A gimbal motor turns on this part, and the camera's wires run through it. Measure z along the axis from the motor's fixed face, in mm.

- Wires: a bundle of 7 passes from end to end and mustn't chafe.
- Bearings: two, bore 10, at z 3 to 7 and z 12 to 16. Their inner rings must slide until the preload is set, and are then fixed.
- Rotor cap: bore 10.2 from z 16.6 to 20.5, then a seat 13.2 across up to the camera face at z 21.5. The shaft centres the cap.
- Between the second bearing and the cap: a wave washer, bore 10.3, which preloads the bearings. The shaft passes through it.
- Below the first bearing: a washer, nominally 0.7 thick, then a standard circlip for 10, 1 thick, in a groove of 9.6 x 1.1.
- Nothing may stand out beyond z 0 or z 21.5.
- Loads: 200 N along the axis at rest, 15 N across it at the camera face.
- Wet outdoors. 3,000 a year.

Rain reaches the bore, so the shaft is stainless. Grade 303 cuts freely, and the piece is turned and drilled from bar. Journal and cap seat are then ground in one holding, since the rotor runs only as true as these two agree.

The bore is 8 mm, its edges broken by 0.2 mm for the wires. The journal of 9.98 mm leaves a wall of 1 mm, and 0.02 mm of play in the bearings for sliding and then for retaining compound.

Above them a short taper, from z 16.1 to 16.6 mm, leads to the seat of 10.22 mm. That is 0.02 mm tight in the cap, yet the journal still passes the cap's bore freely. A head of 13 mm, 1 mm thick, stops the cap from being pulled off.

The circlip's groove starts at z 1.3 mm, which puts clip and washer against the first bearing. It leaves a wall of 0.8 mm. The shaft ends at z 0.4 mm, inside the face.

CAD program (CadQuery, mm):

```python
"""Shaft."""

import cadquery as cq

MOTOR_L = 21.5
EDGE = 0.2  # broken edges
RECESS_DEPTH = 3
FRONT_BEARING_Z = RECESS_DEPTH
SHAFT_D = 9.98  # it slides through the inner rings until the preload is set; retaining compound then fills the play
SHAFT_BORE = 8
SHAFT_Z = 0.4
SHAFT_SEAT_D = 10.22  # 0.02 tight in the cap, which it centres; it carries no torque
HEAD_D, HEAD_T = 13, 1
TAPER_Z, TAPER_L = 16.1, 0.5  # lead-in from journal to seat
GROOVE_D, GROOVE_W = 9.6, 1.1  # GB/T 894.1 and DIN 471 groove for a shaft of 10
WASHER_T = 0.7
WASHER_Z = FRONT_BEARING_Z - WASHER_T
CLIP_T = 1
CLIP_Z = WASHER_Z - CLIP_T

head_z = MOTOR_L - HEAD_T
shaft = (
    cq.Workplane("XZ")
    .polyline([
        (SHAFT_BORE / 2, SHAFT_Z), (SHAFT_D / 2, SHAFT_Z),
        # Circlip groove
        (SHAFT_D / 2, CLIP_Z), (GROOVE_D / 2, CLIP_Z), (GROOVE_D / 2, CLIP_Z + GROOVE_W), (SHAFT_D / 2, CLIP_Z + GROOVE_W),
        (SHAFT_D / 2, TAPER_Z), (SHAFT_SEAT_D / 2, TAPER_Z + TAPER_L),
        (SHAFT_SEAT_D / 2, head_z), (HEAD_D / 2, head_z), (HEAD_D / 2, MOTOR_L), (SHAFT_BORE / 2, MOTOR_L),
    ])
    .close()
    .revolve(360, (0, 0, 0), (0, 1, 0))
    .faces("<Z or >Z").edges().chamfer(EDGE)
)

result = shaft
```
